The base carries a small bench mill and is screwed to the bench. Measured from the centre plane (x), the table's middle (y, positive to the rear) and the bench (z), it seats a guide 96 x 140 mm, centred at y = -4, with M4 screws at x = ±41.5, y = -31.5 and 23.5 and 4 mm dowels at x = 0, y = -60 and 52. Level with it stands a column, 72 wide from y = 76 to 108, with M5 x 25 screws from below at x = ±26.5, y = 91.5 and 103 and 4 mm dowels at x = ±10, y = 104. A drive block in front, its rear face at y = -78, hangs 27 mm below the seat and must clear the bench by 8 mm; another swings in to x = 54, down to 3 mm below the seat. The overhanging table tips the machine with up to 4 N m. 2,000 are needed a year.

The base must be heavy, stiff and wide at the foot but narrow at the top. Sand-cast iron gives all three, and 2,000 a year pays for a pattern.

The foot is 130 x 225 mm. At 37 mm high, the front block clears the bench by 10 mm. The sides lean in 16 mm, so the base is about 50 mm from the centre where the moving block comes to 54. Bench holes for M5 sit in scooped seats at x = ±56, outside the guide.

Underneath it is hollow, with a 10 mm deck and two cross ribs. The ribs end 8 mm above the bench, so only the rim and the bolt bosses need to sit flat. Bosses give the M4 threads their 12 mm depth. A thick pad under the column leaves 13 mm of iron between the screw heads and the column, and so 12 mm of thread in the column.

One dowel of each pair has a round hole and the other a slot, which takes up pitch error.

CAD program (CadQuery, mm):

```python
"""Base."""

from math import radians, tan
import cadquery as cq

PITCH = {2: 0.4, 2.5: 0.45, 3: 0.5, 4: 0.7, 5: 0.8, 6: 1.0}  # ISO metric coarse
CLEAR = {2: 2.4, 3: 3.4, 4: 4.5, 5: 5.5}  # ISO 273 medium
LEAD_IN = 0.3
DRILL_POINT = 118
RUN_OUT = 3  # pitches drilled past a blind thread
DOWEL_FREE = 4.03
DOWEL_DEPTH = 7
DOWEL_SLOT = 5  # the second dowel of a pair stands in a slot, which takes up the error of their pitch
BASE_W, BASE_L, BASE_H, BASE_FRONT, BASE_CORNER = 130, 225, 37, -77, 10
BASE_SKIRT, BASE_DRAFT, BASE_SIDE_IN, BASE_FRONT_IN, BASE_REAR_IN = 5, 2, 16, 7, 12
BASE_WALL, BASE_DECK, BASE_FILLET, CORE_DRAFT = 10, 10, 4, 5
BASE_RIB, BASE_RIB_FOOT, BASE_RIB_R, BASE_RIBS = 7, 8, 2.5, (-4, 54)
BENCH_HOLES = [(x, y) for x in (-56, 56) for y in (-47, 114)]
SCOOP_R, SCOOP_FLOOR, SCOOP_BOSS_R, GUIDE_BOSS_R = 7.5, 8, 14, 8
COLUMN_PAD_Z, COLUMN_PAD_D, COLUMN_SPOT_DEPTH = 24, 11.113, 2  # spot faces under the column's screws
GUIDE_Y = -4
GUIDE_SCREWS = [(x, y) for x in (-41.5, 41.5) for y in (-27.5, 27.5)]
GUIDE_DOWELS = [(0, -56), (0, 56)]
GUIDE_THREAD = 12
COLUMN_Y = 76
COLUMN_D = 32
COLUMN_PORTS = [(x, y) for y in (15.5, 27) for x in (-26.5, 26.5)]
COLUMN_DOWELS = [(-10, 28), (10, 28)]


def mirrored(half):
    """A symmetric outline from its right half."""
    return [*half, *((-x, y) for x, y in reversed(half))]


def turned(points, places):
    """The body that a half section (radius, height) sweeps about z, at each place."""
    body = cq.Workplane("XZ").polyline(points).close().revolve(360, (0, 0), (0, 1)).val()
    return cq.Workplane("XY").pushPoints(places).eachpoint(lambda loc: body.moved(loc), True)


def hole(places, d, depth, mouth=0):
    """A flat-bottomed hole at each place, with a chamfer of that size at its mouth."""
    rim = [(d / 2 + mouth, 0), (d / 2, -mouth)] if mouth else [(d / 2, 0)]
    return turned([(0, 0), *rim, (d / 2, -depth), (0, -depth)], places)


def tapped(places, m, depth):
    """A blind thread at each place."""
    core, drilled = (m - PITCH[m]) / 2, depth + RUN_OUT * PITCH[m]
    point = core / tan(radians(DRILL_POINT / 2))
    return turned(
        [(0, 0), (m / 2, 0), (m / 2, -depth), (core, -depth), (core, -drilled), (0, -drilled - point)], places
    )


def dowel_slot(place, turn=0):
    """The seat of a pair's second dowel, on the face at place"""
    return cq.Workplane("XY", origin=place).slot2D(DOWEL_SLOT, DOWEL_FREE, turn).extrude(-DOWEL_DEPTH)


def base_section(z, inset=0):
    """The base's outline at height z."""
    skirt = min(z, BASE_SKIRT) * tan(radians(BASE_DRAFT)) + inset
    slope = max(z - BASE_SKIRT, 0) / (BASE_H - BASE_SKIRT)
    front, rear = BASE_FRONT + skirt + slope * BASE_FRONT_IN, BASE_FRONT + BASE_L - skirt - slope * BASE_REAR_IN
    sketch = cq.Sketch().rect(BASE_W - 2 * (skirt + slope * BASE_SIDE_IN), rear - front).vertices().fillet(BASE_CORNER)
    return sketch.moved(cq.Location(cq.Vector(0, (front + rear) / 2, z)))


def base_skin():
    """The outside, with a scoop at each bench hole."""
    lean = tan(radians(CORE_DRAFT))
    skin = cq.Workplane("XY").placeSketch(*[base_section(z) for z in (0, BASE_SKIRT, BASE_H)]).loft(ruled=True)
    scoop = [
        (0, SCOOP_FLOOR),
        (SCOOP_R - 1, SCOOP_FLOOR),
        (SCOOP_R, SCOOP_FLOOR + 1),
        (SCOOP_R + BASE_H * lean, SCOOP_FLOOR + BASE_H),
        (0, SCOOP_FLOOR + BASE_H),
    ]
    return skin.cut(turned(scoop, BENCH_HOLES))


def base_room():
    """The hollow underneath, less its ribs, its bosses and the column's pad"""
    roof, lean, pad = BASE_H - BASE_DECK, tan(radians(CORE_DRAFT)), COLUMN_PAD_Z - COLUMN_SPOT_DEPTH
    room = (
        cq.Workplane("XY")
        .placeSketch(base_section(-BASE_SKIRT, BASE_WALL - 1), base_section(roof, BASE_WALL))
        .loft(ruled=True)
        .faces(">Z")
        .edges()
        .fillet(BASE_FILLET)
    )
    scoop_boss = [
        (0, -BASE_DECK),
        (SCOOP_BOSS_R - BASE_DECK * lean, -BASE_DECK),
        (SCOOP_BOSS_R + BASE_H * lean, BASE_H),
        (0, BASE_H),
    ]
    room = room.cut(turned(scoop_boss, BENCH_HOLES))
    guide_boss = [(0, 2 * BASE_RIB_FOOT), (GUIDE_BOSS_R, 2 * BASE_RIB_FOOT), (GUIDE_BOSS_R + 2, BASE_H), (0, BASE_H)]
    room = room.cut(turned(guide_boss, [(x, y + GUIDE_Y) for x, y in GUIDE_SCREWS]))
    for y, half, foot in (
        *((y, BASE_RIB / 2, BASE_RIB_FOOT) for y in BASE_RIBS),
        (COLUMN_Y + COLUMN_D / 2 + 5, COLUMN_D / 2, pad),
    ):
        root = half + (roof - foot) * lean
        points = [
            (y + u, v)
            for u, v in mirrored([(half, foot), (root, roof), (root + BASE_FILLET, roof), (root + BASE_FILLET, BASE_H)])
        ]
        rib = (
            cq.Sketch()
            .polygon([*points, points[0]])
            .vertices(cq.selectors.BoxSelector((y - root - 1, 0, -1), (y + root + 1, BASE_H - 1, 1)))
            .fillet(BASE_RIB_R)
        )
        room = room.cut(cq.Workplane("YZ").placeSketch(rib).extrude(BASE_W, both=True))
    return room


def base_dowels():
    """The places of the two reamed holes, and the two slots."""
    guide, column = (
        [(x, y + shift, BASE_H) for x, y in pair]
        for pair, shift in ((GUIDE_DOWELS, GUIDE_Y), (COLUMN_DOWELS, COLUMN_Y))
    )
    return [guide[0], column[0]], [dowel_slot(guide[1], 90), dowel_slot(column[1])]


holes, slots = base_dowels()
ports = cq.Workplane("XY", origin=(0, COLUMN_Y, 0)).pushPoints(COLUMN_PORTS)
base = (
    base_skin()
    .cut(base_room())
    .cut(cq.Workplane("XY").pushPoints(BENCH_HOLES).circle(CLEAR[5] / 2).extrude(BASE_H))
    .cut(tapped([(x, y + GUIDE_Y, BASE_H) for x, y in GUIDE_SCREWS], 4, GUIDE_THREAD))
    .cut(hole(holes, DOWEL_FREE, BASE_H - COLUMN_PAD_Z + 2, LEAD_IN))
)
for slot in slots:
    base = base.cut(slot)
base = base.cut(ports.circle(COLUMN_PAD_D / 2).extrude(COLUMN_PAD_Z))
base = base.cut(
    cq.Workplane("XY", origin=(0, COLUMN_Y, 0)).pushPoints(COLUMN_PORTS).circle(CLEAR[5] / 2).extrude(BASE_H)
)

result = base
```
